- A traction cord leaves its winch through a hollow spindle and then turns over a pulley that swivels with it. Two cheeks join pulley and spindle; this is one of them.
- Datum: the spindle's axis and the back of its collar. The collar is 8 mm thick. Beyond it a round nose, 20 mm in diameter, runs to 38 mm.
- The pulley is 62 mm across, runs on a 10 mm pin and needs 20 mm between the cheeks. Its centre is 90 mm out and 27 mm to one side, so that the cord enters on the axis.
- A slack cord must not leave the groove.
- The cord is 4 mm thick, carries 981 N and is turned by up to about 150°.
- Normal room air, touched by hands. 800 a year.

The pulley sits to one side of the spindle, so the cord's force bends the cheeks where the nose ends. With a right-angle turn that is 981 × (52 + 27) mm = 78 N m, or 39 N m for each cheek; no other turn adds more than a tenth. There the plate is 39 mm wide and 4 mm thick, which gives about 40 MPa.

The outline follows the load: a foot 28 mm wide on the collar, widening to an eye of 16 mm radius round the pin. The nose is as thick as the pulley's gap, so both cheeks touch it, are welded there and stand 20 mm apart without a spacer.

A second lobe carries a 5 mm pin over the pulley's rim, 1 mm clear of it. The cord is thicker than that gap and so cannot climb out.

The cheek is laser cut from S355 and tumbled. The keeper's hole is reamed after welding, through both cheeks in line, and the swivel is then zinc plated.

The part in FreeCAD (millimetres):

```python
"""Swivel cheek."""

import math
import FreeCAD as App
import Part
from FreeCAD import Vector

SHEAVE_CHEEK_T = 4
PIN_HOLE = 10.2
SHEAVE_D = 62
SHEAVE_PITCH_R = 27
KEEPER_D = 5
KEEPER_GAP = 1
SWIVEL_REACH = 90
SWIVEL_COLLAR = 8


def polar(r, angle, centre=(0, 0)):
    return centre[0] + r * math.cos(math.radians(angle)), centre[1] + r * math.sin(math.radians(angle))


def tangent(a, ra, b, rb):
    """The angle at which a line touches the circles round a and b, with both on its left."""
    angle = math.atan2(b[1] - a[1], b[0] - a[0]) + math.asin((ra - rb) / math.dist(a, b))
    return (math.degrees(angle) - 90) % 360


def plate(shape, t, holes=()):
    """A flat plate about z = 0. holes: (diameter, places)."""
    part = shape.translated(Vector(0, 0, -t / 2)).extrude(Vector(0, 0, t))
    for d, places in holes:
        for x, y in places:
            part = part.cut(Part.makeCylinder(d / 2, t + 2, Vector(x, y, -t / 2 - 1)))
    return part


def swivel_keeper():
    """A pin over the sheave's rim keeps a slack cord in the groove."""
    return polar((SHEAVE_D + KEEPER_D) / 2 + KEEPER_GAP, 40, (-SHEAVE_PITCH_R, SWIVEL_REACH))


eye = (-SHEAVE_PITCH_R, SWIVEL_REACH)
keeper = swivel_keeper()

side = tangent((14, 42), 0, keeper, 7)
top = tangent(keeper, 7, eye, 16)
back = tangent(eye, 16, (-14, SWIVEL_COLLAR), 0)
keeper_arc = [Vector(*polar(7, a, keeper)) for a in (side, (side + top) / 2, top)]
eye_arc = [Vector(*polar(16, a, eye)) for a in (top, (top + back) / 2, back)]

edge = Part.Face(Part.Wire([
    *Part.makePolygon([Vector(-14, SWIVEL_COLLAR), Vector(14, SWIVEL_COLLAR), Vector(14, 42), keeper_arc[0]]).Edges,
    Part.Arc(*keeper_arc).toShape(),
    Part.LineSegment(keeper_arc[2], eye_arc[0]).toShape(),
    Part.Arc(*eye_arc).toShape(),
    Part.LineSegment(eye_arc[2], Vector(-14, SWIVEL_COLLAR)).toShape(),
]))

result = plate(edge, SHEAVE_CHEEK_T, [(PIN_HOLE, [eye]), (KEEPER_D, [keeper])])
Part.show(result)
```
